Joins two frame tubes of a spraying drone and carries a folding boom.

- Datum: axis of a 14 mm tube running across at x = 0, z = 0; x points outboard. A second 14 mm tube comes from inboard along x and ends at x = -12.
- Boom pivot: M4 bolt across at x = 25, z = 16.
- The boom's tongue is 8 mm wide with a 7.6 mm radius round the pivot, between two friction washers 12 mm across and 1 mm thick. From the radius its top runs on straight along the boom, 7.6 mm above the pivot, to 12 mm out. Disc springs under the bolt's head press with 1,000 N through a sliding disc, 12 mm across and 6.5 mm long.
- The boom has a flat shoulder, 18 mm wide, square to it and 12 mm from the pivot. With the boom held level, the shoulder reaches from 4 to 22 mm below the pivot.
- It swings from 23° to 100° above level and must stop at both ends. Its weight gives about 1 N m.
- Outdoors, spray mist. 400 a year.

Two crossing tubes, a clevis and two stops meet within about 80 mm, so I mill one block of 6061-T6, 22 mm wide, and anodise it. The tube at x = 0 passes through a 14.1 mm bore, and the other tube sits 26 mm deep in a socket. An M4 set screw from below holds each.

A 10 mm slot takes tongue and washers and leaves 6 mm cheeks. One cheek is bored 12 mm so that the pressing disc can slide and the springs' force reaches the washers instead of bending the cheek. The other is tapped for the bolt.

Both stops are part of the block. The outboard face is cut square to the boom at 23°, where the boom's shoulder lands on both cheeks. The slot's back wall, 9.2 mm behind the pivot, meets the tongue at 100°.

The model, in CadQuery:

```python
"""Boom bracket."""

import math
import cadquery as cq

LEAD_IN = 0.4
GEAR_D = 14
BOOM_RISE = 23
BOOM_PIVOT = (25, 16)
BRACKET_W, BRACKET_H, BRACKET_SOLE, SOCKET_X, BRACKET_BACK = 22, 20, 12, (-38, -12), 9.2
TONGUE_W = 8
FRICTION_D = 12
FRICTION_T = 1
KNUCKLE_X = (12, 46)

BRACKET_GRUBS = (0, sum(SOCKET_X) / 2)
CLEVIS_GAP = TONGUE_W + 2 * FRICTION_T
GEAR_SEAT = GEAR_D + 0.1


def boom_point(x, z):
    """A point of the lowered boom, as its bracket sees it."""
    a = math.radians(BOOM_RISE)
    return (
        BOOM_PIVOT[0] + x * math.cos(a) - z * math.sin(a),
        BOOM_PIVOT[1] + x * math.sin(a) + z * math.cos(a),
    )


half, (px, pz) = BRACKET_H / 2, BOOM_PIVOT
crown = pz + 8
blended = [(20, -BRACKET_SOLE), (10, crown), (-4, half), (px + 5, crown)]

bracket = (
    cq.Workplane("XZ")
    .polyline([
        (SOCKET_X[0], -BRACKET_SOLE),
        (20, -BRACKET_SOLE),
        boom_point(KNUCKLE_X[0], -20),
        boom_point(KNUCKLE_X[0], 0),
        (px + 5, crown),
        (10, crown),
        (-4, half),
        (SOCKET_X[0], half),
    ])
    .close()
    .moveTo(0, 0)
    .circle(GEAR_SEAT / 2)
    .moveTo(px, pz)
    .circle(4 / 2)
    .extrude(BRACKET_W / 2, both=True)
)
bracket = (
    bracket.edges("|Y")
    .filter(lambda e: any(math.hypot(e.Center().x - x, e.Center().z - z) < 0.01 for x, z in blended))
    .fillet(8)
)
bracket = (
    bracket.edges("%CIRCLE")
    .filter(lambda e: abs(e.radius() - GEAR_SEAT / 2) < 0.01)
    .chamfer(LEAD_IN)
)

# One cheek is tapped for the bolt; the presser slides in the other
bracket = bracket.copyWorkplane(
    cq.Workplane("ZX", origin=(px, BRACKET_W / 2, pz))
).cskHole(FRICTION_D, FRICTION_D + 2 * LEAD_IN, 90, depth=BRACKET_W / 2)
bracket = bracket.cut(
    cq.Workplane("XY", origin=(px - BRACKET_BACK, 0, 0))
    .box(40, CLEVIS_GAP, 60, centered=(False, True, True))
)
bracket = bracket.copyWorkplane(
    cq.Workplane("ZY", origin=(SOCKET_X[0], 0, 0))
).cskHole(GEAR_SEAT, GEAR_SEAT + 2 * LEAD_IN, 90, depth=SOCKET_X[1] - SOCKET_X[0])
bracket = bracket.cut(
    cq.Workplane("XY")
    .pushPoints([(x, 0) for x in BRACKET_GRUBS])
    .circle(4 / 2)
    .extrude(-BRACKET_H)
)

result = bracket
```
